Both ends of a robot arm's square box tube have to be closed against dust and damp, before the arm is painted. The tube is S355, 150 × 150 mm outside with 6 mm walls and 12 mm outer corner radii, sawn square; side plates lie along two of its outer faces and run on past the end, so nothing may stand out beyond the tube's outline. The closure carries no working load but must survive the heat of welding and paint drying, and 300 are needed a year.

With no load to carry, this is a matter of welding. A flat plate laid on the sawn end needs no fitting, whereas a plug inside the tube would have to match its inner corners.

I cut it by laser from 5 mm S355, the same steel as the tube. That is close to the tube's 6 mm wall, so both heat alike.

It is 146 × 146 mm, with 10 mm corners. All round, 2 mm of the wall's end stays bare for the weld, and the plate still rests on the other 4 mm. The bead then lies within the tube's outline, clear of the side plates.

Air trapped by the last weld would expand and blow through the molten metal. A 6 mm hole in the middle lets it out, and serves again when the paint is dried. Left open, it would let in dust and damp, so I close it with a rubber plug for a 6 mm hole in 5 mm plate. Each arm gets two, one per end, pushed in once the paint is dry and the tube has cooled.

The part in CadQuery (millimetres):

```python
"""Front tube cap."""

import cadquery as cq

TUBE_W = 150
FRONT_TUBE = (150, 6, 150, 850)
TUBE_R, TUBE_CAP_T = 12, 5


def tube_cap(depth):
    return (
        cq.Workplane("XY")
        .rect(depth - 4, TUBE_W - 4)
        .extrude(TUBE_CAP_T)
        .edges("|Z")
        .fillet(TUBE_R - 2)
        .faces(">Z")
        .workplane()
        .hole(6)  # vent; takes a rubber plug once the paint is dry
    )


result = tube_cap(FRONT_TUBE[0])
```
